- End post of a cargo railing, to which a drop-down gate is pinned. Four per vehicle, 800 a year.
- Heights are from the lower rail's underside. Two side rails of 30 mm square tube butt against it, centred at 15 and 235 mm.
- The gate's own end post, 30 mm square, stands 3 mm away on the inboard side. An 8 mm pin passes through both at 175 mm, from outside.
- A plate on the gate swings over the post with its underside at 250 mm, and stops against the post's face at the vehicle's end.
- A protective shoe wraps the foot, held by one M6 screw from outside at 17.5 mm.
- Sliding cargo can push 450 N onto the pin.
- Gate and railing are welded, so their places vary by a millimetre or so.

The pin's push is small. It comes from the gate's post, whose middle is 18.75 mm from the middle of the near wall, and the two walls' middles are 28.5 mm apart. So the near wall bears up to 450 × (18.75 + 28.5) / 28.5 = 746 N. On 1.5 mm of wall and an 8 mm pin that is 62 MPa, far below the 235 MPa at which mild steel yields. So the post can be the light 30 mm square tube, which also meets the rails flush.

It is sawn to 248 mm. That stops 2 mm below the gate's plate, which must pass over it and then covers the open top.

Welded frames won't line up well enough for holes made beforehand. The 8.5 mm pin holes, through both walls at 175 mm, are therefore drilled and reamed with the gate hung and shut, through both posts at once.

On the outer face, 17.5 mm up, a 9 mm hole takes an M6 rivet nut for the shoe, since the wall is too thin to tap. A 5 mm hole sits near the top. It has no job, since the post is open at both ends and needs no vent, and should be left out. Post and railing are painted together.

The part in FreeCAD (millimetres):

```python
"""Corner post. It lies along X, which points up the post; the origin is at its middle, 124 above the lower rail's underside, and -Y is the outer face.
Heights among the constants are from the ground, with the lower rail's underside at 760."""

import FreeCAD as App
import Part
from FreeCAD import Vector

TUBE, TUBE_R = 30, 3  # square tube of all frames
HALF = TUBE / 2
RAIL_WALL = 1.5
RIVET_NUT = {6: (9, 14), 10: (13, 19)}  # body diameter and length
RAIL_Z = (775, 995)
RAIL_FOOT = RAIL_Z[0] - HALF
RAIL_MID = sum(RAIL_Z) / 2
SHOE_H = 35
VENT_Z = 995
SHOE_Z = RAIL_FOOT + SHOE_H / 2
PIN_Z = 935
PIN_D = 8
CORNER_Z = RAIL_MID - 1
FACES = {"+Y": Vector(0, 1, 0), "-Y": Vector(0, -1, 0)}


def rivet_holes(stations, face, size=6):
    return [{"x": x, "face": face, "d": RIVET_NUT[size][0], "sink": RIVET_NUT[size][0] + 1} for x in stations]


def plain_holes(stations, face, d):
    return [{"x": x, "face": face, "d": d} for x in stations]


def in_line(holes, **more):
    """Drilled after welding, through two frames that are clamped together."""
    return [{**hole, "in_line": True, **more} for hole in holes]


def pin_holes(x):
    return in_line([hole for face in ("-Y", "+Y") for hole in plain_holes([x], face, PIN_D + 0.5)], reamed=True)


def hole_mouth(hole, size):
    """Where a hole enters a tube's face, and the way out."""
    out = FACES[hole["face"]]
    return Vector(hole["x"], 0, 0) + out * (size / 2), out


def wall_holes(holes, size, depth):
    drills = []
    for hole in holes:
        at, out = hole_mouth(hole, size)
        drills.append(Part.makeCylinder(hole["d"] / 2, depth, at, out * -1))
        if "sink" in hole:
            drills.append(Part.makeCone(hole["sink"] / 2, hole["d"] / 2, (hole["sink"] - hole["d"]) / 2, at, out * -1))
    return drills


def rounded_bar(length, size, radius):
    bar = Part.makeBox(length, size, size, Vector(-length / 2, -size / 2, -size / 2))
    return bar.makeFillet(radius, [e for e in bar.Edges if e.BoundBox.XLength > length / 2])


length, wall = 2 * (CORNER_Z - RAIL_FOOT), RAIL_WALL
holes = rivet_holes([SHOE_Z - CORNER_Z], "-Y") + plain_holes([VENT_Z - CORNER_Z], "-Y", 5) + pin_holes(PIN_Z - CORNER_Z)
drills = wall_holes(holes, TUBE, HALF)

tube = rounded_bar(length, TUBE, TUBE_R).cut(rounded_bar(length + 2 * TUBE, TUBE - 2 * wall, TUBE_R - wall))
for drill in drills:
    tube = tube.cut(drill)

result = tube
Part.show(result)
```
